A small metal shell on a motor holds a circuit board. Its open end is closed by a cap, and the joint must keep out water jets (IP65). Design the seal for that joint.

Heights are measured from the shell's base, widths from its middle.

- Joint face: ±13.75 mm wide, from 3.3 to 36.5 mm high, with 1.5 mm corners. The shell's walls are 2.5 mm thick at the sides and top; its floor is 7 mm thick. From the floor up to 22 mm high, a rib at each side reaches in to ±8.6 mm; the board's groove in it leaves 2.1 mm of wall.
- Two M2.5 screws at ±11 mm, 19.5 mm high, in blind holes in the ribs, pull the cap on.
- Thin leads bend out of the shell into a hollow in the cap, ±6 mm wide, and must not be pinched.
- The gap when tightened is 0.4 mm.
- Oil mist and 0 to 80 °C.

4,000 joints are closed each year.

Two small screws give little force, so the seal must be soft. I use NBR sheet, which stands oil. At 0.5 mm it is squeezed by 20% in the 0.4 mm gap.

The outline follows the joint face. The window is 12 mm wide and runs from 7 to 33.5 mm high, so it matches the cap's hollow in width and leaves the leads free. At the top a 3 mm strip covers the shell's 2.5 mm wall, and at the bottom 3.7 mm lies on its floor.

The screws pass through holes of 2.7 mm. Outside each hole only 13.75 − 12.35 = 1.4 mm of rubber is left. That is too narrow for a steel-rule die, so the gasket is cut by laser, which also needs no tool.

Water can creep in along the screws. Their holes in the shell are blind, and inside each hole 9.65 − 8.6 = 1.05 mm of rubber lies on the rib and keeps the water from the board. This is the narrowest part of the seal, but it is right beside the screw, where the cap presses hardest.

The model, in OpenSCAD:

```openscad
// Cap gasket.

$fn = 96;

GASKET_SHEET = 0.5;
DECK_X = [13.5, 41];
SHELL_W = DECK_X[1] - DECK_X[0];
SHELL_H = 36.5;
TOE = [13, 9.5, 3];
SHELL_FLOOR = 7;
CAP_SCREWS = [[-11, 19.5], [11, 19.5]];

eps = 0.01;

module oblong(x0, y0, x1, y1, r) {
    translate([x0 + r, y0 + r])
        offset(r = r)
            square([x1 - x0 - 2 * r, y1 - y0 - 2 * r]);
}

module cap_outline() {
    oblong(-SHELL_W / 2, TOE[2] + 0.3, SHELL_W / 2, SHELL_H, 1.5);
}

module cap_window() {
    oblong(-6, SHELL_FLOOR, 6, SHELL_H - 3, 2);
}

module gasket() {
    difference() {
        linear_extrude(GASKET_SHEET)
            cap_outline();
        translate([0, 0, -eps])
            linear_extrude(GASKET_SHEET + 2 * eps) {
                cap_window();
                for (p = CAP_SCREWS)
                    translate(p)
                        circle(r = 1.35);
            }
    }
}

gasket();
```
